The moving table of a router stands on four rail blocks, two on each rail. What we lack is the piece between a table leg and its two blocks. We need 24 a year.

Measure from the midpoint between the two blocks, at their top faces. The blocks' centres lie 185 mm before and behind it. Each is 112 mm long and 70 mm wide, with four M8 threads on a 50 x 50 mm square, 12 mm deep. The leg is a 12 mm upright plate, 466 mm long, that stands along the centre line. M8 x 35 screws and their driver come from above.

One leg brings up to 5.5 kN down, and the cutters push the whole table sideways with 1.8 kN. Both blocks must bear evenly, or they wear.

Two blocks on one rail need one common flat face, and a thin leg can't offer it. So the leg gets a foot that is ground once the table frame is welded.

I saw it from S235 flat bar, which welds readily to the leg, at 490 x 90 mm. The blocks cover 482 mm of length, so 4 mm remains at each end, and 10 mm on each side. The bar is 25 mm thick and loses 0.5 mm to the grinder. At 24.5 mm, an M8 x 35 screw reaches 10.5 mm into the block's 12 mm thread without bottoming.

Eight 9 mm holes sit at ±25 mm across, and at ±160 and ±210 mm along. A 13 mm screw head then stands 12.5 mm from the leg, which leaves room for the weld. The holes have clearance, because the blocks find their own place on the rail.

The part in CadQuery (millimetres):

```python
"""Table shoe."""

import cadquery as cq


def grid(xs, ys):
    return [(x, y) for x in xs for y in ys]


def pair(half, middle=0):
    return (middle - half, middle + half)


CLEARANCE = {3: 3.4, 4: 4.5, 5: 5.5, 6: 6.6, 8: 9, 10: 11, 20: 23}
FLANGE = 25
GROUND_OFF = 0.5
Y_GUIDE = dict(holes=(25, 25), thread=8)
Y_BLOCKS = (120, 490)
SHOE = (90, 490, FLANGE - GROUND_OFF)
SHOE_Y = sum(Y_BLOCKS) / 2


def block_holes(guide):
    return grid(pair(guide["holes"][0]), pair(guide["holes"][1]))


SHOE_BOLTS = [(x, y + along - SHOE_Y) for along in Y_BLOCKS for x, y in block_holes(Y_GUIDE)]

shoe = (
    cq.Workplane("XY")
    .box(*SHOE, centered=(True, True, False))
    .faces(">Z")
    .workplane()
    .pushPoints(SHOE_BOLTS)
    .hole(CLEARANCE[Y_GUIDE["thread"]])
)

result = shoe
```
